We need the floor, back and hood of a steel dustpan, 20,000 a year. Datum: the front edge on the floor, at mid-width.

- Ends: two flat panels of 0.6 mm sheet, inner faces 295 mm apart. Their outward rims lie on your inside face out to 152.5 mm from the middle. The joint must keep litter in.
- Lid hinge: axis 124.4 mm back, 78.8 mm up. Its leaf reaches 12.5 mm behind the axis and rests on you 3.05 mm below it, in a plane rising 10° to the rear.
- Handle: two 7 mm legs, 122 mm either side of the middle, turn about a line 98 mm back and 29 mm up. Stop them 19° behind upright; each presses with 96 N.

A 66 mm can must roll in. Depth is at most 260 mm. The pan lands on its back and must roll onto its floor. Litter may glow; floors are damp.

Glowing litter rules out plastic, so this is one strip of 0.8 mm DC01, stamped, rolled and powder coated. Its edges are hooked outward, 2.5 mm deep, to lock with the panels' edges in double seams. Such a seam stacks two panel sheets and one of mine outside the wrap: 2 mm. The lip therefore climbs 15.7 mm at 10°, which raises the floor by 2.7 mm. The floor then falls 0.25° over 171 mm, so the pan rests on its front edge and its heel.

The back is a chain of tangent arcs of 24, 68 and 24 mm radius, on which the pan can roll down. The hood is nearly flat, with a 300 mm radius, and ends in a straight 19.2 mm land for the hinge leaf. In front of the land the sheet is hemmed under by 7 mm. This gives the legs a round edge to stop on, and leaves 69 mm above the floor for the can.

The model, in CadQuery:

```python
"""Wrap."""

from math import copysign, cos, radians, sin
import cadquery as cq

T, WRAP_T = 0.6, 0.8  # sheet of sides and lid, and of the wrap, which stops the handle
WRAP_W, LEDGE_W = 305, 294.5
LIP, LIP_R, RAMP = 15.7, 3, 10  # length, crease and slope of the lip
FLOOR, FALL = 171, 0.25  # the floor falls to the back, so that the pan stands on its lip and its heel
LAND, LEDGE = 13, 6.2  # flat for each hinge leaf; the hood runs on past the hinge, held in the seams
BACK = [(FLOOR, 24, 37 + FALL), (1, 68, 47), (1, 24, 93), (1, 300, 13)]
WRAP = [(LIP, LIP_R, -RAMP - FALL), *BACK, (LAND + LEDGE, 0, 0)]
STOP = [(WRAP_T, 1.5 * WRAP_T, 180), (7, 0, 0)]  # the hood's hemmed edge stops the yoke's legs
SEAM_FROM = 3
HOOK = 2.5
WRAP_HOOK = [(0, T / 2, -180), (HOOK, 0, 0)]


def toward(angle):
    return cq.Vector(cos(radians(angle)), sin(radians(angle)))


def contour(rows, grow=0, start=(0, 0), heading=RAMP):
    """The straights (2 points) and arcs (3 points) that the rows give, set out to their right by grow."""
    at = cq.Vector(start) + toward(heading - 90) * grow
    pieces = []
    for straight, radius, turn in rows:
        if straight:
            end = at + toward(heading) * straight
            pieces.append((at, end))
            at = end
        if turn:
            r = radius + grow * copysign(1, turn)
            middle = at + toward(heading + turn / 4) * (2 * r * sin(radians(abs(turn) / 4)))
            end = at + toward(heading + turn / 2) * (2 * r * sin(radians(abs(turn) / 2)))
            pieces.append((at, middle, end))
            at = end
            heading += turn
    return pieces


def draw(workplane, pieces):
    """Draw the straights and arcs one after the other."""
    first = pieces[0][0]
    workplane = workplane.moveTo(first.x, first.y)
    for piece in pieces:
        if len(piece) == 3:
            workplane = workplane.threePointArc(piece[1], piece[2])
        else:
            workplane = workplane.lineTo(piece[1].x, piece[1].y)
    return workplane


def strip(workplane, rows, **place):
    """The outline between two such lines: a sheet seen on edge."""
    a = contour(rows, 0, **place)
    b = [piece[::-1] for piece in reversed(contour(rows, -WRAP_T, **place))]
    return draw(workplane, [*a, (a[-1][-1], b[0][0]), *b]).close()


HOOD = dict(start=contour(WRAP)[-1][-1], heading=RAMP + sum(turn for *_, turn in WRAP))
SEAM_START = dict(start=contour([WRAP[0], (SEAM_FROM, 0, 0)])[-1][-1], heading=-FALL)
SEAM_BACK = [(FLOOR - SEAM_FROM, *BACK[0][1:]), *BACK[1:]]

# section of the seam (x: out from the wrap, y: out from the pan's middle)
at, along, out = SEAM_START["start"], toward(-FALL), toward(-FALL - 90)
section = cq.Plane(origin=(0, at.x, at.y), xDir=(0, out.x, out.y), normal=(0, -along.x, -along.y))
path = draw(cq.Workplane("YZ"), contour([*SEAM_BACK, WRAP[-1]], **SEAM_START)).wire()
edge = strip(cq.Workplane(section), WRAP_HOOK, start=(0, WRAP_W / 2), heading=90).sweep(path)

wrap = strip(cq.Workplane("YZ"), WRAP).extrude(WRAP_W / 2, both=True)
wrap = wrap.union(edge).union(edge.mirror("YZ"))
wrap = wrap.union(strip(cq.Workplane("YZ"), STOP, **HOOD).extrude(LEDGE_W / 2, both=True))

result = wrap
```
